The port upper quarter of an underwater vehicle's stern needs a smooth skin, four a year. Distances are outboard from the centreline, forward (y) from a common datum and up from the housing's axis. The hull's outside line is flat at 305 ahead of y 450; going aft it turns down 32° on a 660 mm radius, runs 30 straight, turns 46° on 190 and runs 34 straight. The skin spans from a centre strip at 55 to a side plate at 731 and meets the deck skin at y 488. It joins a half-round cover of 270 mm outside radius over the housing, whose axis rises 4° forward from height 0 at y −35. Tappable formers 12.7 mm thick stand at 345, 420 (this one only aft of y 185), 585 and 700, and a tappable frame ahead of y 450. An upright strut 116 wide, centred at 500, its front at y 212, is fitted first. The flow presses with 4.6 kPa.

The surface curves in one direction only, so a flat blank can be laser-cut and rolled to the formers; no mould or press tool is needed. 5052-H32 rolls to the 190 mm radius and welds to the half-round cover. At 3.04 mm, the widest span, 282 mm from the inner edge to the first former, bends at no more than about 30 MPa under 4.6 kPa.

The inner edge follows the line where the skin meets the cover, with 0.1 mm left for the weld. From y 23 aft the skin is cut back to 290 mm from the centreline, which leaves up to 56 mm open beside the cover, where the skin should be smooth and join it. The model still has this cut-back; before the skin is made, it must be left out; the edge then follows the cover's round as far as the tail.

The slot for the strut is 126 mm wide, 5 mm clear on each side. It begins at y 217, 5 mm ahead of the strut, and is open to the aft edge, so the skin can be lowered over the fitted strut. A slot from y 302 would leave a hole 126 mm wide and 90 mm long ahead of the strut, where the skin should be smooth. The former at 585 supports the slot's outboard side, and the one at 420 its inboard side aft of y 185. Ahead of that the inboard edge overhangs the former at 345 by 86 mm and bends at about 11 MPa.

Fourteen M5 clearance holes fix it: nine over the formers and five in the flat forward strip.

The model, in CadQuery:

```python
"""Left stern fairing. Here x runs aft from the brief's y 450, y up from the housing's axis and z outboard to port.
The hump is the half-round cover, and the pylon is the strut."""

import math
import cadquery as cq

SKIN = 3.04
CLEAR = {3: 3.4, 4: 4.5, 5: 5.5, 6: 6.6, 8: 9, 10: 11, 12: 13.5, 16: 17.5}  # ISO 273 medium
HALF_H = 305
STERN_Y = 450
SKIN_RUN = ((660, 32), (30, 0), (190, 46), (34, 0))  # round an end: (radius, angle) or (length, 0)
PANEL_X, SPINE_X, SEAM = 729.5, 55, 2
SEAM_AFT = 488
STERN_FORMERS = (345, 585, 700)
SLOT_FORMER_X = 420
BEAM_X = 290
SLOT_W, SLOT_END = 126, 218  # for a pylon; found in whole mm along the skin, the slot's front falls at y 217
NOTCH_START = 470  # along the stern fairing, where the cut-back beside the hump begins
HUMP_R = 270
HUMP_TILT = 4
HUMP_AFT = -35
STERN_X = 500


def seat(origin, way, x_dir):
    """A place on a face, its z pointing out of the work."""
    return cq.Plane(origin=origin, xDir=x_dir, normal=way)


def drilled(body, places, diameter, depth, above=0):
    for at in places:
        body = body.cut(cq.Workplane(at).workplane(offset=above).circle(diameter / 2).extrude(-(depth + above)))
    return body


def along(run, height, distance, depth=0):
    """(u, z, angle) at that distance along a run of arcs and straights that leaves a flat at that height, depth under its surface."""
    u, z, turn = 0, height, 0
    for size, angle in run:
        length = min(distance, size * math.radians(angle) if angle else size)
        if angle:
            end = turn + length / size
            u, z, turn = u + size * (math.sin(end) - math.sin(turn)), z + size * (math.cos(end) - math.cos(turn)), end
        else:
            u, z = u + length * math.cos(turn), z - length * math.sin(turn)
        distance -= length
    return u - depth * math.sin(turn), z - depth * math.cos(turn), turn


def knots(run):
    marks = [0]
    for size, angle in run:
        marks.append(marks[-1] + (size * math.radians(angle) if angle else size))
    return marks


def run_spans(run, height, depth):
    """(start, middle, end, angle) of each arc or straight."""
    marks = knots(run)
    return [
        (*[along(run, height, s, depth)[:2] for s in (a, (a + b) / 2, b)], angle)
        for a, b, (_, angle) in zip(marks, marks[1:], run)
    ]


def sheet_section(plane, run, height, flat, gauge=SKIN):
    """A rolled panel in section, with that much flat before the run."""
    outer, inner = run_spans(run, height, 0), run_spans(run, height, gauge)
    section = plane.moveTo(-flat, height - gauge).lineTo(-flat, height).lineTo(0, height)
    for _, middle, end, angle in outer:
        section = section.threePointArc(middle, end) if angle else section.lineTo(*end)
    section = section.lineTo(*inner[-1][2])
    for start, middle, _, angle in reversed(inner):
        section = section.threePointArc(middle, start) if angle else section.lineTo(*start)
    return section.close()


MARKS = knots(SKIN_RUN)
LANDS = ((MARKS[1] + MARKS[2]) / 2, (MARKS[3] + MARKS[4]) / 2)
FORMER_SCREWS = (200, 300, LANDS[1])  # along the skin


def skin_seat(distance, across):
    u, z, turn = along(SKIN_RUN, HALF_H, distance)
    return seat((u, z, across), (math.sin(turn), math.cos(turn), 0), (0, 0, 1))


STERN_FLAT_SCREWS = [(x, 470) for x in (105, 240, 366, 488, 614)]


def hump_half_width(distance):
    """How far out the stern fairing's underside meets the hump."""
    u, z, _ = along(SKIN_RUN, HALF_H, distance, SKIN)
    tilt = math.radians(HUMP_TILT)
    above = z * math.cos(tilt) - (STERN_Y - u - HUMP_AFT) * math.sin(tilt)
    return math.sqrt(max((HUMP_R + 0.1) ** 2 - above**2, 0))


def stern_fairing_screws(side):
    """Places in the axes named at the top; side is -1 for port."""
    rolled = [skin_seat(s, -side * x) for x in (SLOT_FORMER_X, *STERN_FORMERS) for s in FORMER_SCREWS[x != STERN_FORMERS[-1]:]]
    return rolled + [seat((STERN_Y - y, HALF_H, -side * x), (0, 1, 0), (0, 0, 1)) for x, y in STERN_FLAT_SCREWS]


side = -1
slot_y = SLOT_END

start = next(s for s in range(400) if hump_half_width(s) > SPINE_X + SEAM - 6)
marks = [start + (MARKS[-1] - start) * (k / 24) ** 1.5 for k in range(25)]
edge = [skin_seat(s, -side * hump_half_width(s)) for s in marks]
cuts = [
    cq.Wire.makePolygon(
        [at.toWorldCoords(p) for p in ((0, y, 4), (side * 260, y, 4), (side * 260, y, -SKIN - 4), (0, y, -SKIN - 4))],
        close=True,
    )
    for at, y in [*[(at, 0) for at in edge], (edge[-1], 12)]
]
slot_end = next(s for s in range(400) if STERN_Y - along(SKIN_RUN, HALF_H, s)[0] < slot_y)

inboard = cq.Workplane("XY", origin=(0, 0, -side * (SPINE_X + SEAM)))
fairing = sheet_section(inboard, SKIN_RUN, HALF_H, SEAM_AFT - SEAM / 2 - STERN_Y).extrude(-side * (PANEL_X - SPINE_X - SEAM))
fairing = fairing.cut(cq.Solid.makeLoft(cuts))  # round the hump

slot = (
    cq.Workplane(skin_seat(slot_end, -side * STERN_X))
    .workplane(offset=10 - 300)
    .box(SLOT_W, 500, 300, centered=(True, False, False))
)
notch = (
    cq.Workplane(skin_seat(NOTCH_START, 0))
    .workplane(offset=10 - 100)
    .box(2 * BEAM_X, 200, 100, centered=(True, False, False))
)
fairing = fairing.cut(slot).cut(notch)
fairing = drilled(fairing, stern_fairing_screws(side), CLEAR[5], SKIN + 1, 1)

result = fairing
```
